The front of our 1U drawer carries 24 duplex LC adapters and two locks. We make 4,000 a year. Datum: middle of the panel, front face y 0 with y going back, z from the bottom of the 1U space; mm.

Each adapter has a 9.3 x 12.9 body, a 22 x 9.3 flange that sits behind the panel, and two 2 mm screws 18 apart. M3 flat-head screws hold the panel to the drawer at x ±207.5, z 9.5. Locks turn at x ±207.5, z 22, with a 7.2 journal and a 17 knob. A lug under the knob, 3.6 wide at radius 5.85 to 7.3, must be stopped at the top and, 90 degrees on, inboard.

When shut, the panel's back seats on the housing's ledges (x beyond ±206, z 0.3 to 1.3). The housing's roof lip, top z 41.3, starts at y 4.5 and should be covered. Fixed ears stand at x ±216.5. A snagged cord can pull a middle port forward with 70 N.

Width settles the ports. Laid flat, 24 flanges of 22 mm need 528 mm, and the ears stand only 433 mm apart. So the adapters stand upright at 16.5 mm pitch and fit between the knobs. The cut-outs are 9.7 x 13.2 mm, which leaves room for powder on their edges.

The panel is 1.2 mm DC01, turret-punched, folded and powder-coated. Between its two screws, 415 mm apart, 70 N gives 7,260 N·mm. A flat sheet would be far too weak, so 10 mm flanges run along top and bottom. Through a port and its screw holes the section modulus is then about 61 mm³, and the stress 119 MPa.

The upper flange also covers the housing's lip. The lower one ends at x ±200, inside the ledges, so the panel's ends can seat on them. Each lock hole is 7.6 mm, with a quarter slot beside it whose ends stop the lug. The slot's outer radius is 7.75 mm, so the knob hides it.

CAD program (FreeCAD, mm):

```python
"""Front panel."""

import math

import FreeCAD as App
import Part
from FreeCAD import Vector

RACK_H = 43.6
BEND_R, CORNER_R = 1, 2
RELIEF = 1.5
PANEL_T, PANEL_X, FLANGE = 1.2, 215.5, 10
SILL_X, SILL_Z, SILL_RELIEF_Z = 200, 0.2, 3.4  # a relief notch at each end of the lower flange
PORTS, PORT_PITCH, PORT_Z = 24, 16.5, 19.6
CUTOUT, FIX_PITCH, FIX_HOLE = (9.7, 13.2), 18, 2.4  # SC simplex footprint, with room for the paint
LOCK_X, LOCK_Z, LOCK_HOLE = 207.5, 22, 7.6
LUG_W, LUG_SLOT_R = 3.6, (5.55, 7.75)  # under each knob, a slot ends the lock's quarter turn
SCREW_Z = 9.5
SINK_D = 5.5
SINK_HOLE = 3.8

BACK = Vector(0, 1, 0)


def block(x, y, z):
    """Box between three pairs of limits."""
    return Part.makeBox(x[1] - x[0], y[1] - y[0], z[1] - z[0], Vector(x[0], y[0], z[0]))


def edges_at(shape, x=None, y=None, z=None):
    """Edges with both ends at the given coordinates."""

    def is_there(p):
        pairs = ((p.x, x), (p.y, y), (p.z, z))
        return all(c is None or abs(a - c) < 1e-5 for a, c in pairs)

    return [e for e in shape.Edges if all(is_there(v.Point) for v in e.Vertexes)]


def both_ends(*shapes):
    """Shapes of the right end, along with their mirror images at the left."""
    return list(shapes) + [s.mirror(Vector(0, 0, 0), Vector(1, 0, 0)) for s in shapes]


def lug_slot():
    """The right lock's slot, about its axis; it runs from above to inboard."""
    (near, far), end = LUG_SLOT_R, LUG_W / 2
    c = math.sqrt(0.5)

    def point(x, z):
        return Vector(LOCK_X + x, 0, LOCK_Z + z)

    outer = Part.Arc(point(0, far), point(-far * c, far * c), point(-far, 0)).toShape()
    inner = Part.Arc(point(-near, 0), point(-near * c, near * c), point(0, near)).toShape()
    inboard = Part.makePolygon(
        [point(-far, 0), point(-far, -end), point(-near, -end), point(-near, 0)]
    )
    above = Part.makePolygon([point(0, near), point(end, near), point(end, far), point(0, far)])
    outline = Part.Wire([outer] + inboard.Edges + [inner] + above.Edges)
    return Part.Face(outline).extrude(BACK * PANEL_T)


# Bent sheet, open to the back
inside = block(
    (-PANEL_X, PANEL_X), (PANEL_T, FLANGE + PANEL_T), (SILL_Z + PANEL_T, RACK_H - PANEL_T)
)
inside = inside.makeFillet(
    BEND_R,
    edges_at(inside, y=PANEL_T, z=SILL_Z + PANEL_T)
    + edges_at(inside, y=PANEL_T, z=RACK_H - PANEL_T),
)
panel = block((-PANEL_X, PANEL_X), (0, FLANGE), (SILL_Z, RACK_H))
panel = panel.makeFillet(
    BEND_R + PANEL_T, edges_at(panel, y=0, z=SILL_Z) + edges_at(panel, y=0, z=RACK_H)
)
panel = panel.cut(inside)

# The lower flange lies between the ledges
panel = panel.cut(both_ends(block((SILL_X, PANEL_X), (0, FLANGE), (0, SILL_RELIEF_Z))))
ledge = block((SILL_X + RELIEF, PANEL_X), (0, PANEL_T), (0, SILL_RELIEF_Z))
ledge = ledge.makeFillet(CORNER_R, edges_at(ledge, x=PANEL_X, z=0))
panel = panel.fuse(both_ends(ledge)).removeSplitter()

corners = []
for x in (-PANEL_X, -SILL_X, SILL_X, PANEL_X):
    corners += edges_at(panel, x=x, y=FLANGE)
panel = panel.makeFillet(CORNER_R, corners)

lock_hole = Part.makeCylinder(LOCK_HOLE / 2, PANEL_T, Vector(LOCK_X, 0, LOCK_Z), BACK)
screw = Vector(LOCK_X, 0, SCREW_Z)
screw_hole = Part.makeCylinder(SINK_HOLE / 2, PANEL_T, screw, BACK).fuse(
    Part.makeCone(SINK_D / 2, 0, SINK_D / 2, screw, BACK)  # 90 degrees
)
panel = panel.cut(both_ends(lock_hole, lug_slot(), screw_hole))

ports = []
fixings = []
for i in range(PORTS):
    x = (i - (PORTS - 1) / 2) * PORT_PITCH
    ports.append(
        block(
            (x - CUTOUT[0] / 2, x + CUTOUT[0] / 2),
            (0, PANEL_T),
            (PORT_Z - CUTOUT[1] / 2, PORT_Z + CUTOUT[1] / 2),
        )
    )
    for z in (PORT_Z - FIX_PITCH / 2, PORT_Z + FIX_PITCH / 2):
        fixings.append(Part.makeCylinder(FIX_HOLE / 2, PANEL_T, Vector(x, 0, z), BACK))

result = panel.cut(ports).cut(fixings)
Part.show(result)
```
